When a prosthetic knee is fully bent, its rear link comes to rest against this part, which sits in the head, a pressed bakelite body, here 42 mm wide with a 21 mm slot. Take the link's upper pivot as datum. The link arrives with two flat cheeks, each from 6.75 to 9.1 mm off the middle plane, standing upright 4 mm forward of the pivot; they can be met between 22 and 29 mm above it. Between them an 11.5 mm wide bracket lies against a plane 7 mm forward, held by an M6 screw 20 mm above the pivot. A squat brings 513 N m about the pivot. The bakelite should see no more than about 60 MPa.

The moment acts at a mean lever of 25.5 mm, so 20 kN arrives on two narrow cheeks. Their contact is 2 × 2.35 × 7 = 33 mm², which gives 610 MPa; that calls for hardened steel. The block is milled from flat bar in stainless 420 and hardened to 35 HRC.

Two lands stand 3 mm proud for the cheeks, and the rest is milled back to the bracket's plane. The gap between the lands is 11.7 mm, so they also flank the bracket. Behind, less the screw hole, the block bears on 489 mm² and passes on 41 MPa on average. It is 21 mm wide at the top but 30 mm near the foot: this dovetail reaches 4.5 mm into each wall of the slot, and the head is moulded round it. The M6 thread goes through 6.5 mm of steel. Two blind 3 mm holes beside it let the mould hold the block.

The block rises 6 mm past the lands, to spare the bakelite. The load acts 25.5 mm above the pivot. If the block ended level with the lands, the middle of its back would lie at 21.7 mm, and its 339 mm² would pass on 59 MPa on average. The 3.8 mm between would tilt it with 76 N m and add 102 MPa at the upper edge, which makes 161 MPa against the 60 allowed. With the taller block the middle lies at 24.66 mm. The 0.84 mm that remain tilt it with 17 N m; on a section modulus of 1525 mm³ that adds 11 MPa, which makes 52 MPa at the upper edge.

The whole back needs bakelite in front of it. The head's designer is therefore asked to raise the head's top by 6 mm, to 36 mm above the pivot, and the walls of the slot with it. The head then ends 1 mm above the block, and the knee grows 6 mm taller.

The model, in build123d:

```python
"""Flexion stop. The link's upper pivot lies at y = -23, z = -11; y points forward and z up."""

import math
from build123d import *

GROOVE_FLOOR = -16
BRACKET_SCREW_Z = 9
BLOCK_X, BLOCK_FOOT_X, BLOCK_FOOT_R, BLOCK_TOP_R, BLOCK_FOOT, BLOCK_TOP, BLOCK_T = 10.5, 15, 4, 1.5, 4, 24, 6.5  # its dovetail is buried in the walls of the head's slot; it rises past the lands, so that the load hardly tilts it
LAND_Y, LAND_Z, LAND_TOP, LAND_X = -19, 11, 18, 5.85  # a land on each side of the bracket
PIN_HOLE_X, PIN_HOLE_D, PIN_HOLE_L = 8.4, 3, 3  # two holes beside the bracket screw, by which the mould holds the block
SUB = Mode.SUBTRACT


def polar(r, angle):
    return Vector(r * math.cos(math.radians(angle)), r * math.sin(math.radians(angle)))


def heading(v):
    return math.degrees(math.atan2(v.Y, v.X))


def tan(angle):
    return math.tan(math.radians(angle))


def half_section(corners):
    """The sketch of a round piece through corners (diameter, height), or (diameter, height, chamfer)."""
    spots, outline = [Vector(c[0] / 2, c[1]) for c in corners], []
    for k, (corner, spot) in enumerate(zip(corners, spots)):
        beside = (spots[k - 1], spots[(k + 1) % len(spots)])
        outline += [spot + (other - spot).normalized() * corner[2] for other in beside] if len(corner) > 2 else [spot]
    with BuildSketch(Plane.XZ) as sketch:
        with BuildLine():
            Polyline(outline, close=True)
        make_face()
    return sketch.sketch


def turn(*corners, mode=Mode.ADD):
    revolve(half_section(corners), Axis.Z, mode=mode)


def bore(mouth, *steps, lead=0.0, tip=180):
    """A hole into the plane mouth, in steps of (diameter, depth), with a lead-in and a drill's point of the angle tip."""
    first, depth = steps[0][0], 0
    corners = [(0, 0), (first + 2 * lead, 0), (first, -lead)] if lead else [(0, 0), (first, 0)]
    for k, (d, end) in enumerate(steps):
        corners += [(d, -depth)] * bool(k) + [(d, -end)]
        depth = end
    corners.append((0, -depth - steps[-1][0] / 2 * tan(90 - tip / 2)))
    with BuildPart() as drill:
        turn(*corners)
    add(mouth.location * drill.part, mode=SUB)


def facing(origin, normal):
    return Plane(origin=origin, z_dir=normal)


def belt(*discs):
    """The outline that wraps discs (centre, radius), listed anticlockwise; a negative radius makes a hollow."""
    normals = [heading(q - p) - math.degrees(math.acos((r - s) / (q - p).length)) for (p, r), (q, s) in zip(discs, discs[1:] + discs[:1])]
    edges = []
    for k, (centre, r) in enumerate(discs):
        before, after, (onward, s) = normals[k - 1], normals[k], discs[(k + 1) % len(discs)]
        sweep = (after - before) % 360 - 360 * (r < 0)
        if r:
            edges.append(Edge.make_three_point_arc(*(centre + polar(r, before + sweep * t) for t in (0, 0.5, 1))))
        edges.append(Edge.make_line(centre + polar(r, after), onward + polar(s, after)))
    return Face(Wire(edges))


def both_sides(x):
    return (x, -x)


def flexion_stop_outline():
    foot = [(Vector(x, BLOCK_FOOT + BLOCK_FOOT_R), BLOCK_FOOT_R) for x in both_sides(BLOCK_FOOT_R - BLOCK_FOOT_X)]
    top = [(Vector(x, BLOCK_TOP - BLOCK_TOP_R), BLOCK_TOP_R) for x in both_sides(BLOCK_X - BLOCK_TOP_R)]
    return Plane.XZ.offset(-LAND_Y) * belt(*foot, *top)


def flexion_stop_blank():
    with BuildPart() as block:
        extrude(flexion_stop_outline(), amount=GROOVE_FLOOR + BLOCK_T - LAND_Y, dir=(0, 1, 0))
        with Locations((0, GROOVE_FLOOR, LAND_Z)):  # all but the two lands is milled down to the slot's floor
            Box(3 * BLOCK_FOOT_X, 10, 20, align=(Align.CENTER, Align.MAX, Align.MAX), mode=SUB)
            Box(2 * LAND_X, 10, 20, align=(Align.CENTER, Align.MAX, Align.CENTER), mode=SUB)
        with Locations((0, GROOVE_FLOOR, LAND_TOP)):  # above the lands too
            Box(3 * BLOCK_FOOT_X, 10, 20, align=(Align.CENTER, Align.MAX, Align.MIN), mode=SUB)
    return block.part


with BuildPart() as block:
    add(flexion_stop_blank())
    bore(facing((0, GROOVE_FLOOR, BRACKET_SCREW_Z), (0, -1, 0)), (6, BLOCK_T))
    for x in both_sides(PIN_HOLE_X):
        bore(facing((x, GROOVE_FLOOR, BRACKET_SCREW_Z), (0, -1, 0)), (PIN_HOLE_D, PIN_HOLE_L), tip=140)

result = block.part
```
